A small air cylinder opens and closes three gripper jaws through links. Design the piece between its piston rod and the links.

- Piston rod: 8 mm in diameter, flat end with an M4 thread 8 mm deep. It pushes 188 N and pulls 158 N over a 10 mm stroke.
- Link pins: 3 mm in diameter, three of them, 120° apart, 16 mm from the rod's axis and 3.5 mm below its end. Each pin lies crosswise and is pressed into a pair of links whose inner faces are 6.4 mm apart.
- At the top of the stroke, a fixed plate is 4.5 mm above the pins' axes.
- Fixed legs stand 29 mm from the axis.
- It cycles with every pick, at 50 mm/s, in a dry room. 200 a year.

Three arms on a 12 mm hub reach the pins by the shortest way. The piece is milled from 6061, and its pin holes are reamed in a jig so that the jaws close together.

Each arm is 6 mm wide, which leaves 0.2 mm to the link on either side. The thickness is 7 mm: the rod's end then seats on the top face, the pins lie at mid-height, and 1 mm stays under the fixed plate. The holes are 3.03 mm, so the pins turn here and stay fast in the links.

Stress is low. A third of 188 N, acting 10 mm from the hub, bends a 6 × 7 mm arm to 13 MPa. One M4 through the middle holds the piece to the rod.

The model, in CadQuery:

```python
"""Spider. z points up from its lower face; the rod's end seats at z = 7."""

import math
import cadquery as cq

CLEARANCE = {3: 3.4, 4: 4.5, 5: 5.5, 6: 6.6}
FINGER_ANGLES = (0, 120, 240)
SPIDER_R = 16
PIN = 3
PIN_PLAY = 0.03
SPIDER_T, SPIDER_W, SPIDER_ARM, SPIDER_HUB, SPIDER_BLEND = 7, 6, 19.5, 12, 3.5


def three_arms(hub, reach, width, blend, thickness):
    star = cq.Workplane("XY").circle(hub / 2).extrude(thickness)
    arm = cq.Workplane("XY").box(reach, width, thickness, centered=(False, True, False))
    for angle in FINGER_ANGLES:
        star = star.union(arm.rotate((0, 0, 0), (0, 0, 1), angle))
    return (
        star.edges("|Z")
        .filter(lambda e: abs(math.hypot(e.Center().x, e.Center().y) - hub / 2) < 1e-4)
        .fillet(blend)
    )


spider = three_arms(SPIDER_HUB, SPIDER_ARM, SPIDER_W, SPIDER_BLEND, SPIDER_T)
spider = spider.faces(">Z").workplane(origin=(0, 0, 0)).hole(CLEARANCE[4])

pivot = (
    cq.Workplane("XZ")
    .center(SPIDER_R, SPIDER_T / 2)
    .circle((PIN + PIN_PLAY) / 2)
    .extrude(SPIDER_W, both=True)
)
for a in FINGER_ANGLES:
    spider = spider.cut(pivot.rotate((0, 0, 0), (0, 0, 1), a))

result = spider
```
